A drone's body has two decks with six arm clamps between them. This is the upper deck, which also carries the electronics. Measure from its centre: x sideways, y aft, arms every 60° from x.

- Clamp bolts: M4, 90 and 134 mm out along each arm, 25 mm either side.
- Cover posts: M3 at (±123, 4), (±114, 54) and (0, -136).
- Flight controller's shelf: M3 posts at (±12, ±77).
- Taped modules, centred 112 mm out, sizes along the radius by across it: 44 x 44 mm with 18 mm corner radii at 90°, 30 x 40 mm at 240°, 32 x 48 mm at 270° and 32 x 40 mm at 300°.
- A 124 mm round circuit board below, on the same centre, must lift out with this deck in place.
- Sixteen M4 button screws below, heads 7.6 mm, on 18 mm squares round (±112.9, ±70), are fitted and tightened from above.
- The cover leaves 153 mm from the centre toward the arms and 158 mm between.
- Each arm pushes inward with 1.6 kN.
- Make 200 a year.

The deck must carry six inward pushes and still let the board out, so I make it a wide ring. The opening is a twelve-sided hole 136 mm across flats with 20 mm corner radii. It leaves 6 mm round the board. Outside it, 78 mm of plate remains toward each arm.

I rout it from 3 mm phenolic laminate: flat, insulating under the modules, and free of tooling at this number. Four M4 bolts per arm bear at 1,600 / (4 × 4 × 3) = 33 MPa.

Sixteen 8 mm holes lie over the leg screws. The 7.6 mm heads drop through them and the driver follows, so a leg can be changed without opening the frame. The remaining holes are plain clearance, 4.5 mm for M4 and 3.4 mm for M3. The outline, at 146 and 153 mm from the centre, stays inside the cover.

CAD program (build123d, mm):

```python
"""Top plate. The board comes out through its opening; a driver reaches the leg seats' screws through it."""

import math
from build123d import *

ARM_Z = 490                     # arm axes and the seam of the shells, over the floor
ARM_STEP = 60
CLEAR = {2.5: 2.9, 3: 3.4, 4: 4.5, 5: 5.5}
SHELL_DEPTH = 33
CANOPY_SCREWS = [(s * x, y) for s in (1, -1) for x, y in ((123, 4), (114, 54))]
NOSE_SCREW = (0, -136)
PLATE_T = 3
PLATE_FLAT, PLATE_CORNER = 146, 153
DECK_OPENING, KEY_HOLE = 68, 8
CLAMP_RADII = (90, 134)
CLAMP_BOLT_Y = 25
SHELF_SCREWS = [(x, y) for x in (12, -12) for y in (77, -77)]
SKID_X = 272
FOAM_D = 40
LEG_Y = 70
SPLAY = 20
SKID_Z = FOAM_D / 2
LEG_REACH = (ARM_Z - SHELL_DEPTH - SKID_Z) / math.cos(math.radians(SPLAY))
LEG_TOP_X = SKID_X - LEG_REACH * math.sin(math.radians(SPLAY))
SEAT_SCREW = 9


def twelve_sides(flat, corner, nose, tail, radius, z=0):
    """The body's plan: a side square to each arm, and one between each two."""
    sides = [(math.radians(a), flat if a % ARM_STEP == 0 else {90: tail, 270: nose}.get(a, corner)) for a in range(0, 360, 30)]
    corners = [((p * math.sin(b) - q * math.sin(a)) / math.sin(b - a), (q * math.cos(a) - p * math.cos(b)) / math.sin(b - a))
               for (a, p), (b, q) in zip(sides, sides[1:] + sides[:1])]
    with BuildSketch(Plane.XY.offset(z)) as sketch:
        Polygon(*corners, align=None)
        fillet(sketch.vertices(), radius)
    return sketch.sketch


def round_arms(points):
    """Points of one arm's sector, repeated for all six."""
    return [tuple(Vector(*p).rotate(Axis.Z, ARM_STEP * k))[:2] for k in range(6) for p in points]


CLAMP_BOLTS = round_arms([(r, y) for r in CLAMP_RADII for y in (CLAMP_BOLT_Y, -CLAMP_BOLT_Y)])
SEAT_SCREWS = [(sx * LEG_TOP_X + dx, sy * LEG_Y + dy) for sx in (1, -1) for sy in (1, -1) for dx in (SEAT_SCREW, -SEAT_SCREW) for dy in (SEAT_SCREW, -SEAT_SCREW)]
POSTS = [*CANOPY_SCREWS, NOSE_SCREW, *SHELF_SCREWS]


def plate_outline():
    return twelve_sides(PLATE_FLAT, PLATE_CORNER, PLATE_CORNER, PLATE_CORNER, 45)


with BuildPart() as plate:
    extrude(plate_outline(), PLATE_T)
    with BuildSketch() as openings:
        RegularPolygon(DECK_OPENING, 12, major_radius=False, rotation=15)
        fillet(openings.vertices(), 20)
        for points, d in ((CLAMP_BOLTS, CLEAR[4]), (POSTS, CLEAR[3]), (SEAT_SCREWS, KEY_HOLE)):
            with Locations(*points):
                Circle(d / 2)
    extrude(amount=PLATE_T, mode=Mode.SUBTRACT)

result = plate.part
```
